A suction fan in a robot vacuum sits over an air duct, held by its own screws. The joint between them needs a seal, or the fan draws air from inside the body instead of from the floor.

- Duct roof: flat, with a 28 mm round hole. The flat reaches 20.7 mm from the hole's centre at its narrowest.
- Fan underside: flat to 54 mm across, with a 28 mm eye on the same centre.
- Gap between the two faces once the fan is screwed down: 2 mm.
- Suction up to 5,000 Pa; the fan runs at up to 31,000 rpm.
- It is fitted to the duct before the fan arrives, and mustn't shift.
- 300,000 a year.

The screws set the gap, so the seal only has to fill it. A ring of soft closed-cell foam does that and passes little vibration from the fan into the duct. It is 3 mm thick and squeezed to 2.

The hole is 28 mm, flush with both openings, so nothing stands in the air stream. The outside is 40 mm. That gives a 6 mm wide ring and leaves 0.7 mm to the edge of the duct's flat, for an operator who places it a little off centre.

The foam is self-adhesive and stays on the duct while the fan is lowered. It is die-cut from sheet, which needs no mould.

CAD program (OpenSCAD, mm):

```openscad
// Fan gasket.

$fn = 96;

FAN_EYE = 28;

d = FAN_EYE + 12;
wire = 6;
length = 3;
eps = 0.01;

difference() {
    cylinder(d = d, h = length);
    translate([0, 0, -eps])
        cylinder(d = d - 2 * wire, h = length + 2 * eps);
}
```
